Gas couplings leave the factory with a polished sealing bead that a knock or a grain of dust would spoil. Design the cap that covers one.

Distances run back from the bead's crest:
- Bead 7.85 mm in diameter; nose 12.2 mm in diameter, up to 4.8 mm.
- Thread from 4.8 to 13 mm, with crests anywhere from 14.03 to 14.29 mm in diameter and a 45° lead-in.
- A hexagon starts at 15.7 mm.

Requirements:
- Never touch the bead, even when pushed on hard.
- Stay on in transport and pull off by hand, without turning.
- It need not seal.
- Clean-room packing: no loose parts and no shedding.
- 8,000 a year.

Eight thousand a year pays for a draw tool, so the cap is a one-piece cup drawn from 0.2 mm 304 sheet, with its slit pierced afterwards.

The cup is stepped: 12.6 mm bore over the nose, 14.5 mm over the thread. Its floor sits 0.7 mm off the bead. If the cap is pushed further, the step meets the thread's lead-in before the floor reaches the bead.

A plain cup could not grip crests that vary by 0.26 mm. One side is therefore flattened to 6.6 mm from the axis, and an L-shaped slit 0.6 mm wide frees it as a tongue. Across the flat the cap measures 13.85 mm, so the thread springs the tongue out by 0.18 to 0.44 mm. The inside corners have 0.9 mm radii for drawing. Pull-off force is to be tested.

CAD program (CadQuery, mm):

```python
"""Shipping cap. A stepped cup that grips the thread's crests; the inside of its floor lies on z = 0."""

import cadquery as cq

CAP_T, CAP_L, CAP_R = 0.2, 13.5, 0.9
CAP_BORE, CAP_NOSE_BORE = 14.5, 12.6
CAP_FLAT = 6.6  # from the axis: a flat tongue on the +y side springs onto crests of 14.03 and more
CAP_SLIT = [(-5, 5.8), (3.1, 5.8), (3.1, CAP_L), (2.5, CAP_L), (2.5, 6.4), (-5, 6.4)]  # frees the tongue
CAP_STEP = (4.6, 6.2)


def cap_hollow():
    inside = (
        cq.Sketch()
        .polygon([(0, 0), (CAP_NOSE_BORE / 2, 0), (CAP_NOSE_BORE / 2, CAP_STEP[0]), (CAP_BORE / 2, CAP_STEP[1]),
                  (CAP_BORE / 2, CAP_L), (0, CAP_L), (0, 0)])
        .vertices("not (<X or >Y)")
        .fillet(CAP_R)
    )
    beyond_flat = (
        cq.Workplane("XZ", origin=(0, CAP_FLAT, 0))
        .rect(2 * CAP_BORE, 4 * CAP_L)
        .extrude(-CAP_BORE)
    )
    return (
        cq.Workplane("XZ")
        .placeSketch(inside)
        .revolve(360, (0, 0, 0), (0, 1, 0))
        .cut(beyond_flat)
    )


def cap_cup():
    return cap_hollow().solids().faces(">Z").shell(CAP_T)


slit = cq.Workplane("XZ").polyline(CAP_SLIT).close().extrude(-CAP_BORE)
cap = cap_cup().cut(slit)

result = cap
```
